- Carries a valve cabinet on top of a short upright post on a hand-guided tool.
- Datum: the post's centre. The post is 50 × 50 mm steel tube, open at the top.
- The cabinet's floor is 1.5 mm sheet with four 6.6 mm holes at 64 × 340 mm, centred on the post. Its screws come from inside the cabinet.
- The floor measures 120 × 410 mm; nothing should stick out from under it.
- A 16 mm hose bundle rises through the post into the cabinet.
- Someone may lean on one end of the cabinet with 200 N.
- The tool's weight is balanced by air, so spare grams count.
- 60 a year.

The cabinet's thin floor can't stand on a 50 mm post alone; it needs support out to its screws. A flat plate of 81 × 360 mm gives that and stays under the cabinet.

It is laser-cut from 6 mm S355 and welded to the post. At 6 mm the four screw holes can be tapped M6, with thread as deep as the screw is thick, so no nuts are needed underneath. A 30 mm hole in the middle lets the hoses through.

Two slots, 110 × 40 mm, take out about 0.4 kg. They begin 55 mm from the centre, clear of the post and its weld. Beside each slot two strips of 20.5 mm remain. Leaning on the cabinet's very end puts 221 N on the near screws, 95 mm from where the slot reaches full width. The strips then see 21 N m, or about 85 MPa. The corners are rounded at 8 mm.

The part in build123d (millimetres):

```python
"""Stand plate."""

from build123d import *

HOSE_HOLE = 30
STRAP_T = 6
STAND_HOLES = (64, 340)
CUT = Mode.SUBTRACT
SIDES = (-1, 1)


def square(pitch, across=None):
    return [(a * pitch / 2, b * (across or pitch) / 2) for a in SIDES for b in SIDES]


def holes(d, *spots):
    with Locations(*spots):
        Circle(d / 2, mode=CUT)


with BuildPart() as plate:
    with BuildSketch():
        RectangleRounded(STAND_HOLES[0] + 17, STAND_HOLES[1] + 20, 8)
        holes(HOSE_HOLE, (0, 0))
        holes(6, *square(*STAND_HOLES))
        with Locations(*[(0, side * 110) for side in SIDES]):
            SlotOverall(110, 40, rotation=90, mode=CUT)
    extrude(amount=STRAP_T)

result = plate.part
```
